Two thrust bearings on a hollow shaft need clamping from behind, and the clamp must never work loose. The inner rings are 45 mm in the bore and 52.7 mm outside; their rear face is the datum. The shaft has an M45 × 1 thread from 0.5 to 6.5 mm behind it, over a thin wall, and the thread must stay fit for reuse. A magnet ring starts at 12 mm but is fitted later, so a tubular tool can come along the shaft from the rear.

The rotor, from this part back, then passes through a 63 mm opening. It turns at 2,500 rpm in both directions, and pulls up to 3,000 N through this part. 1,000 a year.

The shaft reverses all day, so friction in the thread alone can't be trusted to hold. The nut is turned from C45 tube, threaded M45 × 1 over its full 6 mm, and locked by three radial M3 set screws. Brass tips spare the shaft's thread, and three at 120° push evenly on the thin wall.

The outside is 53 mm, which passes the 63 mm opening with 5 mm all round. The clamping face is chamfered to 52 mm, so it bears on the inner ring only.

Three slots in the back, 5 mm wide and 2 mm deep, take a tube spanner. Each set screw lies opposite a slot: its hole reaches to 4.5 mm from the front face and the slot's floor is at 4, so at the same angle they would break into each other. With half the thread length in shear, 3,000 N makes about 7 MPa.

CAD program (CadQuery, mm):

```python
"""Lock nut. M45 x 1, with slots in its back for a tube spanner; three brass-tipped set screws lock it evenly, and spare the shaft's thread."""

import cadquery as cq

BREAK, LEAD_IN = 0.3, 0.5  # edge break, and chamfer where pieces go together
THRUST_D = 45
LOCK_NUT_D = 53
LOCK_NUT_T = 6
LOCK_SLOT_W = 5
LOCK_SLOT_DEPTH = 2
LOCK_ANGLES = (0, 120, 240)  # spanner slots; a set screw stands opposite each
ABUTMENT_D = 52

LOCK_NUT_RIM = [(ABUTMENT_D, 0), (LOCK_NUT_D, LEAD_IN), (LOCK_NUT_D, LOCK_NUT_T - BREAK), (LOCK_NUT_D - 2 * BREAK, LOCK_NUT_T)]


def turned(outline):
    """Turned piece, from the diameters and heights of its half section."""
    return (
        cq.Workplane("XZ")
        .polyline([(d / 2, z) for d, z in outline])
        .close()
        .revolve(360, (0, 0, 0), (0, 1, 0))
    )


nut = turned([(THRUST_D, 0)] + LOCK_NUT_RIM + [(THRUST_D, LOCK_NUT_T)])

slot = cq.Workplane("XY", origin=(LOCK_NUT_D / 2, 0, LOCK_NUT_T - LOCK_SLOT_DEPTH)).box(
    THRUST_D / 2, LOCK_SLOT_W, LOCK_SLOT_DEPTH, centered=(True, True, False)
)
screw_hole = (
    cq.Workplane("YZ", origin=(-LOCK_NUT_D / 2, 0, LOCK_NUT_T / 2))
    .circle(1.5)
    .extrude(LOCK_NUT_D - THRUST_D)
)
for angle in LOCK_ANGLES:
    nut = nut.cut(slot.rotate((0, 0, 0), (0, 0, 1), angle))
    nut = nut.cut(screw_hole.rotate((0, 0, 0), (0, 0, 1), angle))

result = nut
```
